- Chassis plate of an 850 g four-wheel robot car; 6,000 a year.
- Datum: midway between the axles, x sideways, y rearward, mm.
- Tyres, 67 across: x ±53.5 to ±79.5, axles at y ±56, 11.2 below the plate.
- Eight motor hangers drop through it, necks 8 x 1.6, centred at x ±28.7 and ±48.9, y ±35.6. Nuts at x ±25.5 to ±27.9 rise 0.7 into the plate.
- Gearboxes, x ±29.5 to ±48.1, touch its underside from y ±19.2 to ±63.2.
- M3 screws: controller (25.5, 78.2), (-26.5, 73.1), (-26.5, 45.1), (24.3, 29.9); radio board (±23, -24.5), (±23, 20.5); camera head (±13, -119), (±13, -89).
- M18 sensors at (±29, -107.5).
- Eight 1.2 mm wires rise near (0, -2). A screwdriver passes at (0, -104).
- Pupils add their own M3 parts.
- In a fall on the wheels, the sensors stop the nose after 9.9 mm.
- The car ships in 290 x 180. The maker routs circuit boards; its presses stop at 100 mm.

The plate must reach from the sensors to behind the controller, far beyond a 100 mm press, so I rout it from 1.6 mm FR4. It is 248 x 152 mm. Beside the wheels it narrows to x ±51.5, 2 mm inside the tyres. Ahead of and behind them it widens to ±76, still 3.5 mm inside their outer faces.

The hanger slots are 8.3 mm long for 8 mm necks. The outer ones open to the edge, and a side pocket at each inner one takes the nut's corner and stops it turning. Screw holes are 3.2 mm, sensor holes 18.2, the wire hole 22 and the screwdriver's hole 6. Sixteen more 3.2 mm holes serve add-ons. There are also four cross-shaped openings and four short slots.

When the sensors land, the nose bends over the gearboxes' front edges, 44 mm behind the sensors, while the hangers hold the plate down 68 mm behind them: 3 x 22,000 x 1.6 x 9.9 / (2 x 44 x 68) = about 175 MPa, against some 300 for FR4. The openings add to that, and the front crosses lie right on that line, so it needs a drop test.

The model, in CadQuery:

```python
"""Deck."""

import cadquery as cq

LAMINATE = 1.6
M3_CLEAR = 3.2
WHEELBASE = 112
BOX_X = 38.8
BOX_HALF_W = 9.3
MOUNT_X = 20.4
DECK_HALF_W, WAIST_HALF_W, FENDER_Y = 76, 51.5, 93
STEP_FRONT, STEP_REAR = -19.5, 16.5
NOSE = [(0, -126), (43, -123), (70, -109.5), (DECK_HALF_W, -FENDER_Y)]
TAIL = [(0, 122), (43, 118), (70, 106.5), (DECK_HALF_W, FENDER_Y)]
CROSS_X, CROSS_ARM, CROSS_SPAN = 24, 5.5, 15
CROSSES = [(-56.5, 24), (59, 18)]   # y and length
WIRE_HOLE_D = 22
SPARE_HOLES = [(66, 6.5), (58, 0.5), (66, -4.5), (37.5, -77), (46.5, -77), (57.5, -112), (60, 102), (32.5, 105)]
SPARE_SLOTS = [(49, -116.5, 20), (18.5, -78, 90)]
TAB_W = 8
TAB_Y = WHEELBASE / 2 - MOUNT_X
TAB_IN_X, TAB_OUT_X = BOX_X - BOX_HALF_W - LAMINATE, BOX_X + BOX_HALF_W
SENSOR_X = 29
SENSOR_Y = -107.5
SENSOR_D = 18
PAN_Y = -104
BASE_HOLES = (26, 30)
UNO_AT = (39.5, 80.7)
UNO_HOLES = [(13.97, 2.54), (66.04, 7.62), (66.04, 35.56), (15.24, 50.8)]
WIFI_Y = -2
WIFI_HOLES = [(x, y) for x in (-23, 23) for y in (-22.5, 22.5)]


def outline(points):
    """A closed plate through corners; a corner (x, y, r) is rounded."""
    plate = cq.Workplane("XY").polyline([p[:2] for p in points]).close().extrude(LAMINATE)
    for x, y, r in (p for p in points if len(p) == 3):
        plate = plate.edges(cq.selectors.NearestToPointSelector((x, y, LAMINATE / 2))).fillet(r)
    return plate


def both(half):
    return -half, half


def on_uno(u, v):
    return UNO_AT[0] - u, UNO_AT[1] - v


UNO_COLUMNS = [on_uno(*hole) for hole in UNO_HOLES]
WIFI_COLUMNS = [(x, y + WIFI_Y) for x, y in WIFI_HOLES]
BASE_SCREWS = [(x, y) for x in both(BASE_HOLES[0] / 2) for y in both(BASE_HOLES[1] / 2)]


def deck_holes():
    screws = UNO_COLUMNS + WIFI_COLUMNS + [(x, y + PAN_Y) for x, y in BASE_SCREWS] + [(side * x, y) for x, y in SPARE_HOLES for side in (1, -1)]
    return [(x, y, M3_CLEAR) for x, y in screws] + [(x, SENSOR_Y, SENSOR_D + 0.2) for x in both(SENSOR_X)] + [(0, WIFI_Y, WIRE_HOLE_D), (0, PAN_Y, 6)]


slot = TAB_W / 2 + 0.15

edges = []
for middle, shoulder, corner, tip in (NOSE, TAIL):
    front = cq.Edge.makeThreePointArc(cq.Vector(-shoulder[0], shoulder[1]), cq.Vector(*middle), cq.Vector(*shoulder))
    edges.append(front)
    for side in (1, -1):
        start, bend, end = (cq.Vector(side * x, y) for x, y in (shoulder, corner, tip))
        flank = cq.Edge.makeTangentArc(start, front.tangentAt(1 if side > 0 else 0) * side, bend)
        edges += [flank, cq.Edge.makeTangentArc(bend, flank.tangentAt(1), end)]
for side in (1, -1):
    edges.append(cq.Edge.makeLine(cq.Vector(side * DECK_HALF_W, -FENDER_Y), cq.Vector(side * DECK_HALF_W, FENDER_Y)))

deck = cq.Workplane("XY").add(cq.Wire.assembleEdges(edges)).toPending().extrude(LAMINATE)

for side in (1, -1):
    for way, step in ((-1, STEP_FRONT), (1, STEP_REAR)):
        y = way * TAB_Y
        arch = [(90, step), (WAIST_HALF_W, step, 1), (WAIST_HALF_W, y - way * slot), (TAB_OUT_X - 0.6, y - way * slot, 0.5), (TAB_OUT_X - 0.6, y + way * slot, 0.5),
                (WAIST_HALF_W, y + way * slot), (WAIST_HALF_W, way * FENDER_Y, 1), (90, way * FENDER_Y)]
        deck = deck.cut(outline([(side * p[0], *p[1:]) for p in arch]))
        # the inner tab
        deck = deck.cut(
            cq.Workplane("XY").center(side * (TAB_IN_X + LAMINATE / 2), y)
            .rect(LAMINATE + 1, 2 * slot).extrude(LAMINATE).edges("|Z").fillet(0.5)
        )
        # a corner of the upper nut stands in it, and keeps the nut from turning
        deck = deck.cut(
            cq.Workplane("XY").center(side * (TAB_IN_X - 1.3), y)
            .rect(3.6, 2.8).extrude(LAMINATE).edges("|Z").fillet(0.5)
        )
    for y, length in CROSSES:
        a, b, c = CROSS_ARM / 2, CROSS_SPAN / 2, length / 2
        quarter = [(b, a, 0.5), (a, a), (a, c, 0.5)]
        half = quarter + [(-p[0], *p[1:]) for p in quarter[::-1]]
        deck = deck.cut(outline([(side * CROSS_X + k * p[0], y + k * p[1], *p[2:]) for k in (1, -1) for p in half]))
    for x, y, turn in SPARE_SLOTS:
        deck = deck.cut(cq.Workplane("XY").center(side * x, y).slot2D(9, 2.5, side * turn).extrude(LAMINATE))

deck = deck.edges("|Z").filter(lambda e: abs(e.Center().x) > DECK_HALF_W - 0.01).fillet(1)

for x, y, d in deck_holes():
    deck = deck.cut(cq.Workplane("XY").center(x, y).circle(d / 2).extrude(LAMINATE))

result = deck
```
